- One of three planet gears in the slow stage of a wheel reducer; 1,200 a year.
- Meshes with an 18-tooth sun and a 66-tooth ring, both module 1, 20°, 18 mm wide. Its axis lies 21 mm from the sun's.
- Turns on a fixed 10 mm pin, on a drawn-cup needle bearing 14 mm outside and 15 mm long, pressed in.
- Thrust washers, 16 mm across, stand at both ends, 18.2 mm apart.
- At peak torque each of the two meshes pushes with 450 N the same way, so the pin takes 900 N. The drive reverses.
- 400 rpm, in grease, for the product's life.

A centre distance of 21 mm with an 18-tooth sun leaves 24 teeth. Each tooth is loaded on one flank by the sun and on the other by the ring, so it bends both ways every turn. Over the 17.4 mm between the edge chamfers, 450 N bends the root with about 450/(17.4 x 0.34) = 76 MPa, which is modest. Wear of the flanks decides the material: 16MnCr5, hobbed and then carburised 0.2 mm deep to 60 HRC, with a tough core.

The blank is turned to 26 mm and is 18 mm long, which leaves 0.2 mm of float between the washers. The teeth are thinned by 0.04 mm for backlash.

After hardening, the bore is ground to 13.98 mm, because the thin needle cup takes its final roundness from it. Under the tooth roots 3.8 mm of steel remain, enough to keep that bore round.

The model, in CadQuery:

```python
"""Second planet."""

import math
import cadquery as cq

FINE_EDGE = 0.3
MODULE, PRESSURE_ANGLE, BACKLASH = 1, 20, 0.04  # backlash is what each wheel's teeth are thinned by
PLANET_TEETH = 24
SECOND_FACE = 18
PLANET_D = MODULE * (PLANET_TEETH + 2)
FIRST_NEEDLES = (10, 14, 10)
PLANET_BORE = FIRST_NEEDLES[1] - 0.02  # N6, the seat of an ISO 3245 drawn cup in steel, which presses it to size


def polar(radius, degrees):
    return radius * math.cos(math.radians(degrees)), radius * math.sin(math.radians(degrees))


def angles(count, start=0.0):
    return [start + 360 * k / count for k in range(count)]


def flank(teeth, thinning, root_d, tip_d, steps=2):
    """Radius and half angle of an involute tooth, from the root or the base circle to the tip."""
    def involute(angle):
        return math.tan(angle) - angle
    pressure = math.radians(PRESSURE_ANGLE)
    base = MODULE * teeth / 2 * math.cos(pressure)
    half = (math.pi / 2 - thinning / MODULE) / teeth + involute(pressure)
    low = max(base, root_d / 2)
    radii = [low + (tip_d / 2 - low) * k / steps for k in range(steps + 1)]
    return [(r, math.degrees(half - involute(math.acos(min(1.0, base / r))))) for r in radii]


def gear_sketch(teeth, thinning, root_d, tip_d):
    """A spur gear's outline, with a tooth on the x axis."""
    side, root = flank(teeth, thinning, root_d, tip_d), root_d / 2
    foot, step = side[0][1], 360 / teeth
    outline = cq.Workplane("XY").moveTo(*polar(root, -foot))
    for at in angles(teeth):
        rising, falling = [polar(r, at - a) for r, a in side], [polar(r, at + a) for r, a in side[::-1]]
        if side[0][0] > root:
            outline = outline.lineTo(*rising[0])
        outline = (
            outline.threePointArc(*rising[1:])
            .threePointArc(polar(tip_d / 2, at), falling[0])
            .threePointArc(*falling[1:])
        )
        if side[0][0] > root:
            outline = outline.lineTo(*polar(root, at + foot))
        outline = outline.threePointArc(polar(root, at + step / 2), polar(root, at + step - foot))
    return outline.close()


teeth = PLANET_TEETH

blank = (
    cq.Workplane("XY")
    .circle(PLANET_D / 2)
    .circle(PLANET_BORE / 2)
    .extrude(SECOND_FACE)
    .edges("%CIRCLE")
    .chamfer(FINE_EDGE)
)
toothed = gear_sketch(teeth, BACKLASH, MODULE * (teeth - 2.5), MODULE * (teeth + 2.2)).extrude(SECOND_FACE)

result = blank.intersect(toothed)
```
